- Job: rotating output of a joint reducer, tied to a flange above two orbiting discs. Height 0: output face.
- Flange: underside at 45.5; midway between cranks, M10 screws on 96 mm (±10°) and 10 mm dowels on 70 mm circles.
- Discs: heights 23 to 45, orbit radius 1.3 mm. 42 mm bores on three crank axes, 39.375 mm out, 120° apart, each with 4 mm of steel round it.
- Crank bearings: on each axis a 42 mm cup, back at height 7 on a 0.8 mm shim; crank ends at 7; up to 22 kN radially.
- Main bearing: thirty-five 10 mm balls on a 135 mm circle at 16.5, 40° contact, reaching 74° under 4,300 N m.
- Lip seal: 130 mm shaft, lip at 7.5.
- Next link: 30 mm pilot, 4 tall; at the same angles, M10 on 108 mm (±9°, ±27°) and 56 mm (0°) circles, 10 mm dowels on 82 mm.
- Torque: 3,920 N m momentary. 8,000 a year.

Only the gaps between the cranks are free to reach the upper flange, so three wedge-shaped posts rise there. Their flanks stand 6.2 mm clear of the cup seats. A disc window with 1.8 mm of room round a post leaves 0.5 mm at full orbit and a web of 4.4 mm. Corners of 6 mm and a 1 mm root fillet ease the stress.

Plate and posts are one 42CrMo4 forging, tempered, then turned and milled. The cup seats leave 2.1 mm of steel inside the ball row, too little for a separate ring. The raceway is therefore ground into the plate, after induction hardening together with the seal land. A 133 mm rib carries it on to 77°.

The cup bores are blind, with 5.2 mm of floor under a 1 mm relief. The output face thus needs no caps. The seal land starts with a 30° lead-in, so the lip slides on unharmed.

The model, in FreeCAD:

```python
"""Output carrier."""

import math
import FreeCAD as App
import Part
from FreeCAD import Vector

EDGE = 0.5  # broken edges and lead-ins
MID_Z = 34  # the plane between the two discs
MODULE = 1.25
GEAR_TEETH = 48
PINION_TEETH = 15  # shift +0.3; it comes with the motor
CRANKS = 3
CRANK_R = MODULE * (GEAR_TEETH + PINION_TEETH) / 2
PIN_ZONE = 22  # between the case's two shoulders
BALL_D = 10
BALL_CIRCLE = 135
BALL_SPAN = 35  # from row to row
PRELOAD, RING_CLOSURE = 0.08, 0.06  # endwise over both rows, for 22 kN, and the share of it that pressing in the rings gives
RACE_NIP = (PRELOAD - RING_CLOSURE) / 2  # of each inner raceway toward the discs; ground to suit the gauged case and rings
CONTACT_ANGLE, RACE_R = 40, 5.2
RACE_OFFSET = RACE_R - BALL_D / 2  # of a raceway's centre from the ball's, along the line of contact
RIB_D, RIB_LAND, RIB_SLOPE = 133, 1.2, 1  # carries the inner raceways on to 77 degrees; at the momentary moment the balls bear up to 74
CARRIER_D = 130  # the hold flange's rim, and the seal's hardened land
LIP_LEAD, LIP_RAMP = 2.75, 4.8  # the land's lead-in to DIN 3760: 5.5 on the diameter at 30 degrees
POST_HEIGHT = 23
PLATE_Z, POST_Z = MID_Z - POST_HEIGHT / 2, MID_Z + POST_HEIGHT / 2
POST_APEX, POST_R, POST_HALF_ANGLE, POST_CORNER = 15, 57, 30, 6  # radii of the flanks' meeting point and of the back
POST_FILLET = 1
POST_ANGLE = 180 / CRANKS  # midway between the cranks
CENTRE_D = 30  # way for the pinion's nose and the grease
WELL_Z = 14  # floor of the carrier's grease well
PILOT_D, PILOT_DEPTH = 30, 5  # H7, centres the next link
SCREW_D = 10
SCREW_PITCH = 1.5
TAP_DRILL = SCREW_D - SCREW_PITCH
SCREW_R, SCREW_SPREAD = 48, 10
SCREW_THREAD, SCREW_DRILL = 19, 22  # depths in the posts
OUTPUT_ROWS = ((54, (-27, -9, 9, 27)), (28, (0,)))  # M10 for the next link: radius, angles off each post
OUTPUT_THREAD, OUTPUT_DRILL = 13, 16
OUTPUT_DOWEL_R, OUTPUT_DOWEL_DEPTH = 41, 12  # H7 under each post: the next link's dowels keep its zero in an emergency stop
DOWEL_D = 10
DOWEL_R = 35
DOWEL_SEAT, DOWEL_DEPTH = DOWEL_D - 0.02, 16  # a press fit in flange and post, ground through both in one stroke, as no reamer follows hardening here
REAMING = 0.2  # what a reamer takes, on the diameter
MARK_D = 3
MARK_DEPTH = 2
POST_MARK_R = 53.5  # match mark on top of one post; the upper flange bears its mate
DRILL_POINT = 140
WASHER_T = 1
TAPER_D = 42
TAPER_T = 15
CUP_SEAT = TAPER_D - 0.02  # N6: all six cups are pressed in
CONE_Z = PIN_ZONE / 2 + WASHER_T
JOURNAL_END = CONE_Z + TAPER_T  # level with the cone's small end and the cup's back
CUP_RELIEF_D, CUP_RELIEF_DEPTH = 34, 1  # under the lower cups
SHIM_T = 0.8
SHIM_Z = MID_Z - JOURNAL_END - SHIM_T
ORIGIN, X_AXIS, Z_AXIS = Vector(0, 0, 0), Vector(1, 0, 0), Vector(0, 0, 1)


def polar(r, angle):
    return r * math.cos(math.radians(angle)), r * math.sin(math.radians(angle))


def polyline(points):
    """A polyline through points (r, z) in the XZ plane."""
    return Part.makePolygon([Vector(r, 0, z) for r, z in points])


def turned(wire):
    """The solid that a closed profile in the XZ plane sweeps about the z axis."""
    return Part.Face(wire).revolve(ORIGIN, Z_AXIS, 360)


def point_length(d, angle=DRILL_POINT):
    return d / 2 / math.tan(math.radians(angle / 2))


def blind_hole(d, depth, drill, drill_depth):
    """A tapped or reamed hole down from z = 0, with its lead-in, its pilot hole and the drill's point."""
    return turned(polyline([(0, 0), (0, -drill_depth - point_length(drill)), (drill / 2, -drill_depth), (drill / 2, -depth),
                            (d / 2, -depth), (d / 2, -EDGE), (d / 2 + EDGE, 0), (0, 0)]))


CRANK_ANGLES = [360 * k / CRANKS for k in range(CRANKS)]
CRANK_SPOTS = [polar(CRANK_R, a) for a in CRANK_ANGLES]
SCREW_SPOTS = [polar(SCREW_R, a + POST_ANGLE + side * SCREW_SPREAD) for a in CRANK_ANGLES for side in (-1, 1)]
DOWEL_SPOTS = [polar(DOWEL_R, a + POST_ANGLE) for a in CRANK_ANGLES]
OUTPUT_SPOTS = [polar(r, a + POST_ANGLE + off) for a in CRANK_ANGLES for r, offs in OUTPUT_ROWS for off in offs]
OUTPUT_DOWEL_SPOTS = [polar(OUTPUT_DOWEL_R, a + POST_ANGLE) for a in CRANK_ANGLES]


def inner_raceway(face, way):
    """Foot, middle and shoulder (r, z) of an inner raceway; face: the side toward the discs; way: +1 above them, -1 below."""
    dr, dz = polar(RACE_OFFSET, CONTACT_ANGLE)
    r, z = BALL_CIRCLE / 2 + dr, face + way * ((BALL_SPAN - POST_HEIGHT) / 2 - RACE_NIP - dz)
    touch = polar(RACE_R, CONTACT_ANGLE)
    return (r - RACE_R, z), (r - touch[0], z + way * touch[1]), (RIB_D / 2, z + way * math.sqrt(RACE_R**2 - (r - RIB_D / 2) ** 2))


def rib_back(shoulder, way):
    """Corners (r, z) of the rib behind a raceway's shoulder: the end of its land, and its foot."""
    return (RIB_D / 2, shoulder[1] + way * RIB_LAND), (CARRIER_D / 2, shoulder[1] + way * (RIB_LAND + RIB_SLOPE))


def post_outline():
    """A carrier post about +x: a wedge with a round back and round corners."""
    half = math.radians(POST_HALF_ANGLE)
    tip = POST_APEX + POST_CORNER / math.sin(half)  # centre of the inner corner's arc
    run = math.sqrt((POST_R - POST_CORNER) ** 2 - (tip * math.sin(half)) ** 2) - tip * math.cos(half)
    cx, cy = tip + run * math.cos(half), run * math.sin(half)  # centre of an outer corner's arc
    flank_angle = POST_HALF_ANGLE + 90
    back_angle = math.degrees(math.atan2(cy, cx))

    def on_corner(x, y, angle):
        dx, dy = polar(POST_CORNER, angle)
        return Vector(x + dx, y + dy, 0)

    def mirrored(p):
        return Vector(p.x, -p.y, 0)

    inner = on_corner(tip, 0, flank_angle)
    outer = on_corner(cx, cy, flank_angle)
    bend = on_corner(cx, cy, (flank_angle + back_angle) / 2)
    back = on_corner(cx, cy, back_angle)
    edges = [
        Part.Arc(mirrored(inner), Vector(tip - POST_CORNER, 0, 0), inner),
        Part.LineSegment(inner, outer),
        Part.Arc(outer, bend, back),
        Part.Arc(back, Vector(POST_R, 0, 0), mirrored(back)),
        Part.Arc(mirrored(back), mirrored(bend), mirrored(outer)),
        Part.LineSegment(mirrored(outer), mirrored(inner)),
    ]
    return Part.Face(Part.Wire([e.toShape() for e in edges]))


# Plate with raceway, seal land and tapped face, and three posts that pass through the discs
foot, middle, shoulder = inner_raceway(PLATE_Z, -1)
outline = polyline([foot, (foot[0], PLATE_Z - EDGE), (foot[0] - EDGE, PLATE_Z), (CENTRE_D / 2, PLATE_Z), (CENTRE_D / 2, WELL_Z),
                    (0, WELL_Z), (0, PILOT_DEPTH), (PILOT_D / 2, PILOT_DEPTH), (PILOT_D / 2, EDGE), (PILOT_D / 2 + EDGE, 0),
                    (CARRIER_D / 2 - LIP_LEAD, 0), (CARRIER_D / 2, LIP_RAMP), *rib_back(shoulder, -1)[::-1], shoulder])
raceway = Part.Arc(*(Vector(r, 0, z) for r, z in (shoulder, middle, foot))).toShape()
plate = turned(Part.Wire(outline.Edges + [raceway]))

post = post_outline().extrude(Vector(0, 0, POST_HEIGHT)).translated(Vector(0, 0, PLATE_Z))
posts = [post.rotated(ORIGIN, Z_AXIS, a + POST_ANGLE) for a in CRANK_ANGLES]
carrier = plate.multiFuse(posts).removeSplitter()

# The posts' feet are the only open edges that lie in the plate's upper face
feet = [e for e in carrier.Edges if len(e.Vertexes) == 2 and all(abs(v.Z - PLATE_Z) < 1e-3 for v in e.Vertexes)]
carrier = carrier.makeFillet(POST_FILLET, feet)

screw_hole = blind_hole(SCREW_D, SCREW_THREAD, TAP_DRILL, SCREW_DRILL)
output_hole = blind_hole(SCREW_D, OUTPUT_THREAD, TAP_DRILL, OUTPUT_DRILL).rotated(ORIGIN, X_AXIS, 180)
dowel_hole = blind_hole(DOWEL_SEAT, DOWEL_DEPTH, DOWEL_D - REAMING, DOWEL_DEPTH + 1)
output_dowel_hole = blind_hole(DOWEL_D, OUTPUT_DOWEL_DEPTH, DOWEL_D - REAMING, OUTPUT_DOWEL_DEPTH + 1).rotated(ORIGIN, X_AXIS, 180)
cup_depth = PLATE_Z - SHIM_Z
relief_depth = cup_depth + CUP_RELIEF_DEPTH
cup_hole = turned(polyline([(0, 0), (0, -relief_depth), (CUP_RELIEF_D / 2, -relief_depth), (CUP_RELIEF_D / 2, -cup_depth),
                            (CUP_SEAT / 2, -cup_depth), (CUP_SEAT / 2, -EDGE), (CUP_SEAT / 2 + EDGE, 0), (0, 0)]))

holes = []
for hole, spots, z in (
    (cup_hole, CRANK_SPOTS, PLATE_Z),
    (screw_hole, SCREW_SPOTS, POST_Z),
    (dowel_hole, DOWEL_SPOTS, POST_Z),
    (output_hole, OUTPUT_SPOTS, 0),
    (output_dowel_hole, OUTPUT_DOWEL_SPOTS, 0),
):
    holes += [hole.translated(Vector(x, y, z)) for x, y in spots]
holes.append(Part.makeCylinder(MARK_D / 2, MARK_DEPTH, Vector(*polar(POST_MARK_R, POST_ANGLE), POST_Z - MARK_DEPTH)))
carrier = carrier.cut(holes)

result = carrier
Part.show(result)
```
